A rocker under the tail of a warehouse truck needs its pivot pin, 100 a year. The rocker swings 1.5° each way; the pin stays in the frame.

From the pin's middle, the frame's two walls lie 200 to 212 mm out on either side. Each is 12 mm thick with a 35 mm hole. A 4.5 mm shim pack lies against each wall's outer face, and the pin must hold both packs. Between the walls run two 35 mm bushes, 30 mm long, with their middles 180 mm either side of the pin's middle.

The worse bush presses with 13 kN. Thrust along the axis goes into the walls, not the pin. It is pushed in from the rear with the rocker in place, and must come out again for service.

Each bush sits close to its wall, so bending is small. From the bush's middle to the wall's middle is 26 mm: 13 kN × 26 mm = 338 N·m, or 80 MPa on a 35 mm pin. Plain C45 is ample.

The shank is ground bright bar, 0.04 mm under 35, so that it slides through two walls and two bushes in one push. Only its ends are turned. Each has a 1 mm chamfer to find the next hole.

With no thrust to carry, a circlip at each end is enough, and either can come off for service. The grooves are 33 mm in diameter and 1.6 mm wide. Their inner edges stand 424 + 2 × 4.5 = 433 mm apart, to hold the shims. A shoulder of about 3 mm is left outside each groove, which makes the pin 444 mm long.

The model, in CadQuery:

```python
"""Arm pin."""

import cadquery as cq

TAIL = 1577
BULKHEAD_Y = 1153
F7 = -0.04
ARM_SHIM = 4.5  # a pack on each face of both walls, made up between 0 and 9 to suit a frame that is welded to 3 mm either way
ARM_BUSH = (35, 39, 30)
ARM_GRIP = TAIL - BULKHEAD_Y + 2 * ARM_SHIM  # between the pin's circlips
CIRCLIP = {25: (23.9, 1.2), 35: (33, 1.5)}  # DIN 471: groove, thickness


def turned(*steps):
    """Revolves an outline of (diameter, z) about the z axis."""
    outline = [(size / 2, z) for size, z in steps]
    return cq.Workplane("XZ").polyline(outline).close().revolve(360, (0, 0, 0), (0, 1, 0))


def circlip_groove(d, z, fit=0):
    """Corners for turned(): the groove of a DIN 471 ring that stands on z."""
    groove, thick = CIRCLIP[d]
    return [(d + fit, z), (groove, z), (groove, z + thick + 0.1), (d + fit, z + thick + 0.1)]


d = ARM_BUSH[0]
grip = ARM_GRIP

half = [*circlip_groove(d, grip / 2, F7), (d + F7, grip / 2 + 4.5), (d - 2, grip / 2 + 5.5), (0, grip / 2 + 5.5)]
pin = turned(*[(size, -z) for size, z in reversed(half)], *half)

result = pin
```
